We need 240 covers a year for the drums that hold the drives of a robot's shoulder roll and wrist joints; each closes the drum's end and carries the 20 x 27 x 4 mm ball bearing on which the fork's far cheek runs. From the drum's end face inward, the bore is 68 mm wide for 3.5 mm and 66 mm below that, the drive's 51.5 mm cap starts 5.9 mm down, and two long M3 screws come up from the drive's flange at 30.25 mm to either side of the axis and end 1.8 mm short of the face. A cheek passes 0.5 mm outside the face, and the bearing takes up to 870 N across its axis.

The cover has to place a bearing on the drum's axis, so its rim and its bearing seat are turned from 6061 bar. The rim is 67.94 mm across, 0.06 under the bore, and rests on the ledge 3.5 mm down.

The whole part is 5.5 mm deep, which leaves 0.4 mm to the drive's cap. The bearing is pressed in flush with the outside and stops on a lip of 25 mm bore; 870 N gives 870 / (27 × 4) = 8 MPa on its seat, well within 6061. A 31 mm boss surrounds it, and between boss and rim the web is thinned to 2 mm.

The two screws pull from inside, so no head stands in the cheek's way. Their threads run through the full 5.5 mm of the rim, of which the screws fill 3.7.

CAD program (build123d, mm):

```python
"""Arm drum cover."""

import math
from typing import NamedTuple
from build123d import *

SLIP = 0.06  # a spigot is this much under its bore
SEAT = 0.01  # a bearing's pressed ring is this much tight; of a ball bearing only one ring is pressed
GAP = 0.5  # running gap between two links
PITCH = {2: 0.4, 2.5: 0.45, 3: 0.5, 4: 0.7, 5: 0.8, 6: 1.0}


class Clamp(NamedTuple):
    circle: float  # bolt circle, screws, and the angle of the first
    screws: int
    first: float
    length: int  # of the screws
    thick: float
    outside: float


class Size(NamedTuple):
    name: str
    stator: float  # frameless motor: outside, stack length, end winding, air-gap diameter, rotor bore, bare rim
    stack: float
    winding: float
    air_gap: float
    rotor_bore: float
    rim: float
    motor_rated: float  # N m, N m, rpm at 48 V
    motor_peak: float
    motor_rpm: int
    motor_grams: tuple  # stack, windings, rotor
    teeth: tuple  # Wolfrom planetary set: module, teeth of the sun and of the planets' first and second row, number of planets
    ring: float  # its diameter and length; grams of fixed ring, output ring, carrier and sun
    ring_length: float
    gear_grams: tuple
    roller: tuple  # crossed roller bearing: bore, outside, width, grams
    clamp: Clamp  # the ring that clamps it
    body: float  # housing: outside, and screws in its flange
    flange_screws: int
    circle: float  # output: bolt circle, screws, their thread, the thread of the output ring gear's screws, dowels
    bolts: int
    bolt: float
    gear_bolt: float
    dowel: float
    efficiency: float
    gears: str = ""  # the name of a slower reducer in the same envelope
    limit: float = math.inf  # N m at which the driver caps the current, to spare the gears
    rollers: int = 1  # a matched pair carries a crank or a whole arm that has no idler

    family = property(lambda s: "Small" if s.name == "Wrist" else s.name)  # output bearing, its clamp and the end shield
    build = property(lambda s: "Twin" if s.rollers == 2 else s.name)  # housing and cable tube
    reducer = property(lambda s: s.gears or s.family)
    sun = property(lambda s: s.teeth[0] * s.teeth[1])  # pitch diameters
    planets = property(lambda s: (s.teeth[0] * s.teeth[2], s.teeth[0] * s.teeth[3]))
    fixed_ring = property(lambda s: s.sun + 2 * s.planets[0])
    output_ring = property(lambda s: s.sun + s.planets[0] + s.planets[1])
    carrier_ratio = property(lambda s: 1 + s.fixed_ring / s.sun)
    ratio = property(lambda s: s.carrier_ratio / (1 - s.fixed_ring * s.planets[1] / (s.output_ring * s.planets[0])))
    sun_tip = property(lambda s: s.sun + 2 * s.teeth[0])
    row = property(lambda s: (s.ring_length - GEAR_PLATE - 2 * CARRIER_PLATE - 3 * GEAR_GAP - GREASE_WALL) / 2)  # face width
    hub = property(lambda s: s.roller[0] + 4)  # the output flange, which is the links' pilot
    lip = property(lambda s: round(s.roller[1] - (s.roller[1] - s.roller[0]) / 3))  # the bore of what bears on the bearing's outer ring
    roller_seat = property(lambda s: s.roller[1] - round(ROLLER_FIT * s.roller[1], 2))
    mouth = property(lambda s: s.circle - 2 * s.bolt - 3)
    flange = property(lambda s: s.body + 13)
    flange_circle = property(lambda s: s.body + 6.5)
    extra = property(lambda s: (s.rollers - 1) * s.roller[2])
    roller_end = property(lambda s: ROLLER_START + s.rollers * s.roller[2])
    gear_screw = property(lambda s: GEAR_SCREWS[s.rollers - 1])
    gear_screw_sunk = property(lambda s: s.roller_end - s.extra + GEAR_PLATE - GEAR_SCREWS[0] - 0.3)
    mesh = property(lambda s: s.roller_end + GEAR_PLATE + CARRIER_PLATE + 1.5 * GEAR_GAP + s.row)  # between the planets' two rows
    ring_end = property(lambda s: s.roller_end + s.ring_length)
    stack_start = property(lambda s: s.ring_end + 1 + s.winding)
    stack_end = property(lambda s: s.stack_start + s.stack)
    shield = property(lambda s: s.stack_end + s.winding + 1)  # inner face of the end shield
    shield_back = property(lambda s: s.shield + SHIELD_WEB)
    housing_end = property(lambda s: s.shield_back + SHIELD_RIM)
    shield_thread = property(lambda s: 3.5 if s.family == "Small" else 3)  # through a small housing's thin wall the screws reach further in
    board = property(lambda s: s.shield_back + BOARD_POST)  # the board's inner face
    length = property(lambda s: s.board + BOARD_T + CAP_ROOM + CAP_WALL)
    plug = property(lambda s: s.board + BOARD_T + PLUG_AXIS)  # depth at which the cables leave the plugs
    rated = property(lambda s: int(s.motor_rated * s.ratio * s.efficiency))
    peak = property(lambda s: int(min(s.motor_peak * s.ratio * s.efficiency, s.limit)))
    speed = property(lambda s: int(s.motor_rpm * 6 / s.ratio))


SMALL = Size("Small", 50, 14, 4, 35, 26, 1.6, 0.42, 1.2, 3800, (69, 43, 49), (0.55, 38, 19, 17, 6), 47, 15, (20, 47, 37, 10), (30, 41, 5, 21), Clamp(47.5, 6, 0, 6, 2, 53.9), 54, 6, 25, 8, 3, 2.5, 2, 0.86)  # 37 to 1
ROLLER_START = 3.5
ROLLER_FIT = 0.0003  # its outer ring is tight by this share of its diameter, and set with retaining compound, which holds it when the housing is warm
FLANGE_BOLT = 3
GEAR_PLATE = 4.5
GEAR_SCREWS = (10, 14)
GEAR_GAP = 0.2
CARRIER_PLATE = 0.7
GREASE_WALL = 0.4
SHIELD_WEB = 1.7
SHIELD_RIM = 2.6
BOARD_T = 1.2
BOARD_POST = 2.8
PLUG_AXIS = 3.7
CAP_WALL = 1.2
CAP_ROOM = 5.2
IDLER = (20, 27, 4)
COVER_RIM = 3.5
COVER_WEB = 2
ZERO_PIN = 4
DRUM_W = 32.5
ARM_COVER_D = 68


def sin(angle):
    return math.sin(math.radians(angle))


def cos(angle):
    return math.cos(math.radians(angle))


def polar(radius, angle):
    return radius * cos(angle), radius * sin(angle)


def ring_of(diameter, count, first=0):
    return [polar(diameter / 2, first + 360 * k / count) for k in range(count)]


def across_z(z):
    return Plane.XY.offset(z)


def discs(diameter, spots=((0, 0),)):
    with BuildSketch() as sketch:
        with Locations(*spots):
            Circle(diameter / 2)
    return sketch.sketch


def pad(sketch, across, start, end, mode=Mode.ADD):
    """Extrudes a sketch along x, y or z from start to end."""
    extrude(across(start) * sketch, amount=abs(end - start), dir=across(end).origin - across(start).origin, mode=mode)


def pocket(sketch, across, start, end):
    pad(sketch, across, start, end, Mode.SUBTRACT)


def spun(profile):
    """A solid of revolution about z, through (diameter, z), or (diameter, z, chamfer), or (diameter, z, -radius)."""
    with BuildPart() as solid:
        with BuildSketch(Plane.XZ) as section:
            Polygon(*[(p[0] / 2, p[1]) for p in profile], align=None)
            for d, z, size in (p for p in profile if len(p) == 3):
                corner = section.vertices().sort_by_distance((d / 2, z, 0))[0]
                chamfer(corner, size) if size > 0 else fillet(corner, -size)
        revolve(axis=Axis.Z)
    return solid.part


def turn(profile, at=Location(), mode=Mode.ADD):
    add(at * spun(profile), mode=mode)


def bore(steps, places, chamfered=0):
    """Stepped holes, (diameter, depth) from the mouth down, along -z of each place."""
    profile, top = [(0, 0)], 0
    for d, depth in steps:
        profile += [(d, -top), (d, -depth)]
        top = depth
    if chamfered:
        profile[1:2] = [(steps[0][0] + 2 * chamfered, 0), (steps[0][0], -chamfered)]
    tool = spun([*profile, (0, -top)])
    add([place * tool for place in places], mode=Mode.SUBTRACT)


def tap(thread, depth, places, through=False, pitches=3):
    """Tapped holes; a blind one is drilled some pitches deeper."""
    bore([(thread, depth)] + [(thread - PITCH[thread], depth + pitches * PITCH[thread])] * (not through), places)


def on(frame, spots, z=0, flip=False):
    """Places at spots of a frame's plane, facing its +z, or its -z if flipped."""
    return [frame * Pos(u, v, z) * Rot(180 * flip, 0, 0) for u, v in spots]


HERE = Location()


def flange_spots(s):
    return ring_of(s.flange_circle, s.flange_screws, 180 / s.flange_screws)


def cover_spots(s):
    """The flange screws that run on through a drum into its cover; they keep clear of the cable."""
    return [spot for spot in flange_spots(s) if abs(spot[1]) > 0.45 * s.flange_circle]


def idler_seat(at, depth, bearing=IDLER):
    inside, outside, width = bearing
    bore([(outside - SEAT, width), (round(outside - (outside - inside) / 4), depth)], [at], chamfered=0.3)


class Drum(NamedTuple):
    cover: float  # diameter
    depth: float  # from the drive's output face to the cover's outside
    screw: int  # length
    idler: tuple = IDLER


CHEEK_IN = DRUM_W + GAP
ARM_DRUM = Drum(ARM_COVER_D, DRUM_W + CHEEK_IN, 60)
drum = ARM_DRUM
s = SMALL
zero_holes = ()

d, end, (_, outside, width) = drum.cover, drum.screw - drum.depth, drum.idler
boss, boss_end = round(1.15 * outside), min(end, -width - 1.5)
with BuildPart() as cover:
    turn([(0, 0), (d - SLIP, 0), (d - SLIP, -COVER_RIM, 0.3), (d - 2.6, -COVER_RIM), (d - 2.6, end), (0, end)])
    pocket(discs(s.flange_circle - 2 * FLANGE_BOLT - 0.5), across_z, end, -COVER_WEB)
    pad(discs(boss), across_z, -COVER_WEB, boss_end)
    idler_seat(HERE, -boss_end, drum.idler)
    tap(FLANGE_BOLT, -end, on(HERE, cover_spots(s)), through=True)
    if zero_holes:
        bore([(ZERO_PIN, -end)], on(HERE, zero_holes))

result = cover.part
```
